This upright piece joins the left side of a robot gripper to its arm. From the wrist pivot, x forward and z up, a levelling rod is pinned at (9.5, 16.5). M3 screws come in at both points from the outside, through parts that run 0.3 mm away. The gripper's two horizontal plates are 3 mm thick and occupy z = −4.7 to −1.7 and 0.7 to 3.7. Their edges have notches 11.3 mm long and 3 mm deep, centred on the pivot, and they are drawn together by M3 screws at x = ±16. The ears of the gripper's servo, 2.4 mm thick, are clamped between them too. The levelling rod pulls or pushes with up to 2.6 N. Make 500 a year.

The lug is held by its shape. Its body, 11 mm long, fills the notches of both plates. A tongue 22 mm long and 2.4 mm high lies in the gap between them and is clamped there. The tongue ends at x = ±11, short of the plates' screws.

Above the plates the piece tapers to a round eye of 3.65 mm radius at the rod's pin. The pin lies 19 mm from the wrist, and that lever keeps the gripper level. A rod force of 2.6 N stresses the neck by about 1 to 2 MPa.

The plates stand directly behind the wrist hole and leave no place for a nut. So that hole is tapped M3 in the 3 mm cast acrylic, in a jig after laser cutting, and the upper one with it.

CAD program (CadQuery, mm):

```python
"""Wrist lug, drawn flat from the wrist pivot: y here is the brief's z, and the outer face lies at z = 0."""

import math
import cadquery as cq

T = 3.0  # cast acrylic
M3 = 3.0
EAR_T = 2.4
LUG_L, LUG_ANGLE = 19.0, 60.0  # wrist to the levelling rod's pin
ROD_W = 7.3
GRIP_PLATE_TOP, CHEEK_L, TONGUE_L = -1.7, 11.0, 22.0


def polar(length, angle):
    a = math.radians(angle)
    return cq.Vector(length * math.cos(a), length * math.sin(a))


FRONT_EYE = polar(LUG_L, LUG_ANGLE)


def cheek():
    """Lies in the notches of both plates; its tongue is clamped between them, and ends short of the screws so that the plates spring down on the servo's ears too."""
    plane = cq.Workplane("XY", origin=(0, GRIP_PLATE_TOP + EAR_T / 2, 0))
    tongue = plane.rect(TONGUE_L, EAR_T).extrude(T)
    return plane.rect(CHEEK_L, EAR_T + 2 * T).extrude(T).union(tongue)


top = GRIP_PLATE_TOP + EAR_T + T
start, middle, end = (FRONT_EYE + polar(ROD_W / 2, k) for k in (-30, 55, 140))

result = (
    cq.Workplane("XY")
    .moveTo(-CHEEK_L / 2, top)
    .lineTo(CHEEK_L / 2, top)
    .lineTo(start.x, start.y)
    .threePointArc((middle.x, middle.y), (end.x, end.y))
    .close()
    .extrude(T)
    .union(cheek())
    .pushPoints([(0, 0), (FRONT_EYE.x, FRONT_EYE.y)])
    .circle(M3 / 2)
    .cutThruAll()
)
```
